One of these at each end carries a 2.7 kg switch on a cabinet panel. Take the shaft axis and the flat end seat of the housing as datums.

The panel is 78.5 mm behind the shaft. Two M6 screws, 25 mm above and below the shaft, enter it 13.5 mm outboard of the seat, driven from the front. The seat is a recess 80.6 mm high whose front edge is 40.3 mm ahead of the shaft, with 6 mm radii in its front corners. Two M5 tie studs come through 33 mm above and below the shaft, and their nuts clamp the part.

The rotor's cross-shaped end, 21.8 mm across, passes through and takes a 25 mm drive sleeve outside. The sleeve's end stands 11.8 mm outboard of the seat, but only 1.8 mm when the cabinet wall is 10 mm nearer, so the hole must let it in. A 28 mm cam hub inboard of the part must stay in. The part also shuts in sprung followers. It needs a place for an M8 earth bolt with 16 mm washers, behind the housing, whose back is 44 mm from the shaft.

Operating the switch puts 12 N m about the shaft on each one. Indoor use; 40,000 a year.

A flat plate with one bend does everything: it closes the housing, takes the stud nuts and turns outward onto the panel. At 40,000 a year it comes off a progressive die in 2 mm DC01, zinc plated for indoor use and for a sound earth contact.

The 12 N m acts on screws 50 mm apart, so each sees 240 N. The middle of the plate's thickness is 12.5 mm from the screw, and half the 80 mm width resists: 6 x 240 x 12.5 / (40 x 2²) = about 113 MPa, acceptable for this steel.

The screw slots are 7 mm wide, which gives an M6 screw 0.5 mm up and down, and are open at the outer edge. The shaft hole is 26 mm: it clears the sleeve by 0.5 mm all round and overlaps the cam hub by 1 mm. The 8.5 mm earth hole lies 66.5 mm behind the shaft, where the washers clear both housing and bend. Stud holes are 5.5 mm.

The model, in FreeCAD:

```python
"""Bracket. Origin on the shaft axis at the housing's end seat; X forward, Y up, Z outboard along the shaft."""

import math

import FreeCAD as App
import Part
from FreeCAD import Vector

CASE_IN = 40
CASE_END = 66.5
STUD_AT = 33
STUDS = [(0, STUD_AT), (0, -STUD_AT)]
PANEL, BRACKET_T, BRACKET_H, BRACKET_R = 78.5, 2, 80, 1.5
FEET, FIXING, SLOT_W, FOOT_R, FRONT_R = 172, (160, 50), 7, 4, 6
SHAFT_HOLE, STUD_HOLE = 26, 5.5
EARTH_HOLE = 8.5
EARTH_AT = 66.5


def strip(thickness, radius, width):
    """Sheet bent outward at the panel, with this inside radius."""
    outer = radius + thickness
    bend_x, bend_z = -PANEL + outer, outer

    def at(x, z):
        return Vector(x, -width / 2, z)

    def bend(r):
        d = r * math.sqrt(0.5)
        return Part.Arc(at(bend_x - r, bend_z), at(bend_x - d, bend_z - d), at(bend_x, bend_z - r)).toShape()

    front = Part.makePolygon([at(bend_x, 0), at(CASE_IN, 0), at(CASE_IN, thickness), at(bend_x, thickness)])
    foot = Part.makePolygon([
        at(-PANEL + thickness, bend_z),
        at(-PANEL + thickness, FOOT),
        at(-PANEL, FOOT),
        at(-PANEL, bend_z),
    ])
    profile = Part.Wire([bend(outer)] + front.Edges + [bend(radius)] + foot.Edges)
    return Part.Face(profile).extrude(Vector(0, width, 0))


def slot(y):
    """Fixing slot, open at the end of the foot."""
    r = SLOT_W / 2
    left, right = Vector(-PANEL, y - r, FOOT_SLOT), Vector(-PANEL, y + r, FOOT_SLOT)
    up = Vector(0, 0, 2 * (FOOT - FOOT_SLOT))
    end = Part.Arc(left, Vector(-PANEL, y, FOOT_SLOT - r), right).toShape()
    sides = Part.makePolygon([right, right + up, left + up, left])
    return Part.Face(Part.Wire([end] + sides.Edges)).extrude(Vector(BRACKET_T, 0, 0))


FOOT, FOOT_SLOT = FEET / 2 - CASE_END, FIXING[0] / 2 - CASE_END
BRACKET_HOLES = [(0, 0, SHAFT_HOLE), (-EARTH_AT, 0, EARTH_HOLE), *[(x, y, STUD_HOLE) for x, y in STUDS]]

bracket = strip(BRACKET_T, BRACKET_R, BRACKET_H)

# Front corners run through the sheet along z, foot corners along x
front_edges = [
    e for e in bracket.Edges
    if abs(e.CenterOfMass.x - CASE_IN) < 1e-4 and e.BoundBox.YLength < 1e-3
]
bracket = bracket.makeFillet(FRONT_R, front_edges)
foot_edges = [
    e for e in bracket.Edges
    if abs(e.CenterOfMass.z - FOOT) < 1e-4 and e.BoundBox.YLength < 1e-3
]
bracket = bracket.makeFillet(FOOT_R, foot_edges)

for x, y, d in BRACKET_HOLES:
    bracket = bracket.cut(Part.makeCylinder(d / 2, BRACKET_T + 2, Vector(x, y, -1)))
for side in (-1, 1):
    bracket = bracket.cut(slot(side * FIXING[1] / 2))

result = bracket.removeSplitter()
Part.show(result)
```
